This part carries a panelboard's live parts, assembled on a bench. Datum: middle of its front face, y toward the feeder; millimetres.
- Box: four M10 studs at (±360, ±465), whose 20 mm collars carry the pan; the box's back lies 18.8 behind.
- Breakers: 15 poles a side at 38.1, about (-34.5, -120). Feet screw down every 19.05, 259 either side, and 303 on +x. Each pole also needs a 26 × 6.6 teardrop and four lever slots, 20 further out.
- Bus: five M8 square-necked bolts, 114.3 apart, same middle.
- Joint: 38 mm bolt head, pulling 50 kN against a 92 × 84 steel saddle on the front face, at (-34.5, 245.5); the saddle's M6 screws 34 either side.
- Lug bases: M6, 52 either side of x -202.5, -34.5, 133.5, 271 at y 340, and of (271, 263.5).
- Brackets: M6 at y -448, x ±105, ±315; y 193.2, x -308.5, -275.5, 200.5, 233.5; y 410 and 430, x -337, 369.
- Barrier foot: 5 mm rivet, (-246, 151.2).
- Four lifting points; dry rooms; 2,000 yearly.

The breakers alone need 318 openings: three columns, each with 31 screw holes, 15 teardrops and 60 lever slots. So many repeats of a few shapes suit a turret punch. The sheet is galvanised steel, 2.66 mm thick, and measures 774 × 980 mm once it is flanged on the brake.

Lug bases and brackets are screwed on from the front, with no nuts behind. Each of the 22 M6 threads is tapped in an extruded collar, which gives 2.66 + 2.2 = 4.9 mm of thread.

All four edges have 15 mm flanges turned back for stiffness. They end 3.8 mm short of the box's back, so the pan rests only on its studs. The 14 mm stud holes leave 2 mm each way, and four 20 mm holes take lifting hooks.

Square 9 mm holes keep the bus bolts from turning. The joint bolt's 38 mm head passes a 42 mm hole, so its 50 kN never bears on the sheet.

CAD program (CadQuery, mm):

```python
"""Pan. Breaker brackets hook into the teardrops, are levered home in the ladders and screwed to the round holes.
Each pole has a hole on its middle, between its teardrop and its ladder. The narrow side's column is turned half round."""

import cadquery as cq


def spaced(count, pitch, middle=0):
    """Evenly spaced places about a middle."""
    return [middle + pitch * (i - (count - 1) / 2) for i in range(count)]


GA12 = 2.66
RELIEF = 0.5  # corner notches reach this far past a bend
M6_CLEAR = 7
LARGE_RIVET_HOLE = 5.2
POLE, POLES = 38.1, 15
BAY_Y = -120
FAR_SCREW_Y = 420
FAR_SCREW_X = (-353, 255)
FACE_SCREW_X = (-320, 189)
PAN_X, PAN_W, PAN_L, PAN_FLANGE = -65, 774, 980, 15
STUD_X, STUD_Y, LIFTING_X, LIFTING_Y = 360, 465, 280, 468
PAN_STUDS = [(i * STUD_X, j * STUD_Y) for j in (-1, 1) for i in (-1, 1)]
PAN_STUD_HOLE, LIFTING_HOLE, NECK_HOLE, BOLT_HEAD_HOLE = 14, 20, 9, 42
TAP_D, TAP_COLLAR = 6, 2.2
LIFTING_HOLES = [(i * LIFTING_X, j * LIFTING_Y) for j in (-1, 1) for i in (-1, 1)]
SLOT_COLUMNS = (259, 303)  # from the stack to each column of screw holes
TEARDROP_L, TEARDROP_W, TEARDROP_TIP, SLOT_OFFSET = 26, 6.6, 3.2, 20
LADDER_W, LADDER_L, LADDER_PITCH, BREAKER_HOLE = 3.4, 10.3, 7.6, 5.5
STACK_X = -99.5
STACK_Y = BAY_Y
STACK_BOLTS = [(0, y) for y in spaced(5, pitch=3 * POLE)]
JOINT_Y = 245.5
SADDLE_SCREWS = [(x, 0) for x in spaced(2, pitch=68)]
PHASE_PITCH = 168
PAD_Y = 340
NEUTRAL_X = 206
LUG_X = [STACK_X - PHASE_PITCH, STACK_X, STACK_X + PHASE_PITCH, NEUTRAL_X]
NEUTRAL_BASE_Y = 263.5
LUG_FOOT_SCREWS = 104
BARRIER_Y, BOARD_T = 173, 3.2
BRACKET_Y = BARRIER_Y + BOARD_T
BRACKET_FOOT_SCREWS = [(-20.5, 17), (-53.5, 17)]
FOOT_X = -287
FOOT_RIVET = (-24, -25)
END_BARRIER_Y = -434.5
END_BARRIER_SCREW_Y = -13.5
END_BARRIER_SCREWS = [(x, END_BARRIER_SCREW_Y) for x in spaced(4, pitch=210)]
COVER_FOOT_SCREWS = [(49, -10), (49, 10)]
LUG_BASES = [*[(x, PAD_Y) for x in LUG_X], (NEUTRAL_X, NEUTRAL_BASE_Y)]
BASE_SCREWS = [(x + i * LUG_FOOT_SCREWS / 2, y) for x, y in LUG_BASES for i in (-1, 1)]
BARRIER_BRACKETS = [(x, BRACKET_Y) for x in FACE_SCREW_X]
COVER_BRACKETS = [(FAR_SCREW_X[0], FAR_SCREW_Y, -1), (FAR_SCREW_X[1], FAR_SCREW_Y, 1)]  # -1 is turned half round
BRACKET_SCREWS = [
    *[(PAN_X + x, END_BARRIER_Y + y) for x, y in END_BARRIER_SCREWS],
    *[(u + x, v + y) for u, v in BARRIER_BRACKETS for x, y in BRACKET_FOOT_SCREWS],
    *[(u + way * x, v + way * y) for u, v, way in COVER_BRACKETS for x, y in COVER_FOOT_SCREWS],
]
PAN_TAPS = [(x - PAN_X, y) for x, y in BASE_SCREWS + BRACKET_SCREWS]
PAN_RIVETS = [(FOOT_X + FOOT_RIVET[0] - PAN_X, BRACKET_Y + FOOT_RIVET[1])]


def setback(t):
    """From a flange's outer face to the end of its corner notch."""
    return 2 * t + RELIEF


def channel(plane, x, reach, t):
    """Sheet with a flange bent down at -x and x, reaching equally far to both sides of the plane."""
    return (
        cq.Workplane(plane)
        .workplane(offset=-reach)
        .moveTo(x, -PAN_FLANGE)
        .lineTo(x, -2 * t)
        .tangentArcPoint((x - 2 * t, 0), relative=False)
        .lineTo(2 * t - x, 0)
        .tangentArcPoint((-x, -2 * t), relative=False)
        .lineTo(-x, -PAN_FLANGE)
        .lineTo(t - x, -PAN_FLANGE)
        .lineTo(t - x, -2 * t)
        .tangentArcPoint((2 * t - x, -t), relative=False)
        .lineTo(x - 2 * t, -t)
        .tangentArcPoint((x - t, -2 * t), relative=False)
        .lineTo(x - t, -PAN_FLANGE)
        .close()
        .extrude(2 * reach)
    )


x, y, notch, stack = PAN_W / 2, PAN_L / 2, setback(GA12), STACK_X - PAN_X
heel, tip = TEARDROP_L / 2 - TEARDROP_W / 2, TEARDROP_TIP / 2 - TEARDROP_L / 2
teardrop = (
    cq.Workplane("XY")
    .moveTo(0, -TEARDROP_W / 2)
    .lineTo(heel, -TEARDROP_W / 2)
    .threePointArc((heel + TEARDROP_W / 2, 0), (heel, TEARDROP_W / 2))
    .lineTo(0, TEARDROP_W / 2)
    .lineTo(tip, TEARDROP_TIP / 2)
    .threePointArc((tip - TEARDROP_TIP / 2, 0), (tip, -TEARDROP_TIP / 2))
    .close()
    .extrude(-GA12)
    .val()
)
breaker_holes = (
    cq.Workplane("XY")
    .pushPoints([(0, v) for v in spaced(2 * POLES + 1, POLE / 2)])
    .circle(BREAKER_HOLE / 2)
    .extrude(-GA12)
)
teardrops = [teardrop.moved(cq.Location((SLOT_OFFSET, v, 0))) for v in spaced(POLES, POLE, POLE / 4)]
ladders = (
    cq.Workplane("XY")
    .center(SLOT_OFFSET, -POLE / 4)
    .rarray(LADDER_PITCH, POLE, 4, POLES)
    .rect(LADDER_W, LADDER_L)
    .extrude(-GA12)
)
column = cq.Compound.makeCompound(breaker_holes.solids().vals() + teardrops + ladders.solids().vals())
columns = [cq.Location((stack + offset, BAY_Y, 0)) for offset in SLOT_COLUMNS]
columns.append(cq.Location((stack - SLOT_COLUMNS[0], BAY_Y, 0), (0, 0, 180)))  # narrow side

pan = channel("XZ", x, y - notch, GA12).union(channel("YZ", y, x - notch, GA12))
# for the bolts' square necks, the joint bolt's head, the saddle's screws, the box's studs, the lifting hooks and the barrier foot's rivet
pan = (
    pan.copyWorkplane(cq.Workplane("XY"))
    .pushPoints([(stack + u, STACK_Y + v) for u, v in STACK_BOLTS])
    .rect(NECK_HOLE, NECK_HOLE)
    .cutBlind(-GA12)
    .pushPoints([(stack, JOINT_Y)])
    .circle(BOLT_HEAD_HOLE / 2)
    .cutBlind(-GA12)
    .pushPoints([(stack + u, JOINT_Y + v) for u, v in SADDLE_SCREWS])
    .circle(M6_CLEAR / 2)
    .cutBlind(-GA12)
    .pushPoints(PAN_STUDS)
    .circle(PAN_STUD_HOLE / 2)
    .cutBlind(-GA12)
    .pushPoints(LIFTING_HOLES)
    .circle(LIFTING_HOLE / 2)
    .cutBlind(-GA12)
    .pushPoints(PAN_RIVETS)
    .circle(LARGE_RIVET_HOLE / 2)
    .cutBlind(-GA12)
)
# extruded collars, tapped M6
pan = (
    pan.copyWorkplane(cq.Workplane("XY", origin=(0, 0, -GA12)))
    .pushPoints(PAN_TAPS)
    .circle((TAP_D + GA12) / 2)
    .extrude(-TAP_COLLAR)
    .copyWorkplane(cq.Workplane("XY"))
    .pushPoints(PAN_TAPS)
    .circle(TAP_D / 2)
    .cutBlind(-GA12 - TAP_COLLAR)
)
for place in columns:
    pan = pan.cut(column.moved(place))

result = pan
```
